- Job: seal the joint where air passes from a robot vacuum's removable dirt bin to its fan.
- Fan side: a flat face, 51 mm wide and 19 mm high, with an opening of 42 x 13 mm in its middle. The gasket stays on this side.
- Bin side: a smooth wall, parallel to that face and 2 mm from it when the bin is seated, with an opening of the same size opposite. The opening's upper edge slides over the gasket's top band in the last 3 mm of the way down, and has a long chamfer for that, about 2.3 mm high and 1 mm deep.
- Both faces lean by 8° from upright. The bin comes down vertically, so the gap closes as it slides in.
- The bin goes in and out about once a day and should drop home under a light push.
- Air at 2 to 2.5 L/s, with fine dust.
- Quantity: 200,000 a year.

What matters here is the way the gap closes. For each millimetre that the bin sinks, the lean brings the faces closer by sin 8° = 0.14 mm. Foam 3 mm thick, squeezed to 2 mm, is therefore touched only over the last 7 mm. It is rubbed briefly and sees no wear on the rest of the way.

The ring measures 49 x 19 mm outside, with a hole of 42 x 13 mm that leaves the air's way open. The bands are 3 mm wide above and below and 3.5 mm at the sides. Rounded corners of 2 mm keep it from tearing there.

With soft foam of 10 kPa at 30 % and 385 mm² of area, the bin is pushed back with about 4 N, so a light push seats it. Rubber would seal too, but would press much harder at the same squeeze.

It is cut from self-adhesive sheet on a steel-rule die and stuck to the fan's face.

The part in build123d (millimetres):

```python
"""Outlet gasket. The bin's leaning wall squeezes it from 3 to 2 in the last 7 of its way down."""

from build123d import *

ADD = Mode.ADD
CUT = Mode.SUBTRACT
DRAFT = 0.6
FOAM_T = 3
FOAM_W = 3
PORT_W = 42
PORT_H = 13


def rects(points, length, width, radius=0, angle=0):
    with BuildSketch() as sketch, Locations(*points):
        if radius:
            RectangleRounded(length, width, radius, rotation=angle)
        else:
            Rectangle(length, width, rotation=angle)
    return sketch.sketch


def level(part, z):
    """The edges that lie at the height z."""
    return ShapeList(edge for edge in part.edges() if all(abs((edge @ along).Z - z) < 0.001 for along in (0, 0.5, 1)))


def drafted(sketch, z0, z1, draft=DRAFT, end=0):
    """Prisms of a sketch from z0 to z1, which narrow toward z1 by the draft; end is the radius of their edges there."""
    prisms, way = [], Vector(0, 0, z1 - z0)
    for face in sketch.faces():
        prism = Solid.extrude(face.moved(Location((0, 0, z0))), way)
        if draft:
            walls = [wall for wall in prism.faces() if wall.bounding_box().size.Z > abs(z1 - z0) / 2]
            prism = prism.draft(walls, Plane((0, 0, z0), z_dir=way), draft)
        if end:
            prism = prism.fillet(end, level(prism, z1))
        prisms.append(prism)
    return prisms


def pad(sketch, z0, z1, mode=ADD, draft=DRAFT, end=0):
    """Extrudes a sketch from z0 to z1 with draft."""
    add(drafted(sketch, z0, z1, draft, end), mode=mode)


def pocket(sketch, z0, z1, draft=DRAFT, end=0):
    pad(sketch, z0, z1, CUT, draft, end)


with BuildPart() as gasket:
    pad(rects([(0, 0)], PORT_H + 2 * FOAM_W, PORT_W + 7, 2), 0, FOAM_T, draft=0)
    pocket(rects([(0, 0)], PORT_H, PORT_W, 2), 0, FOAM_T, 0)

result = gasket.part
```
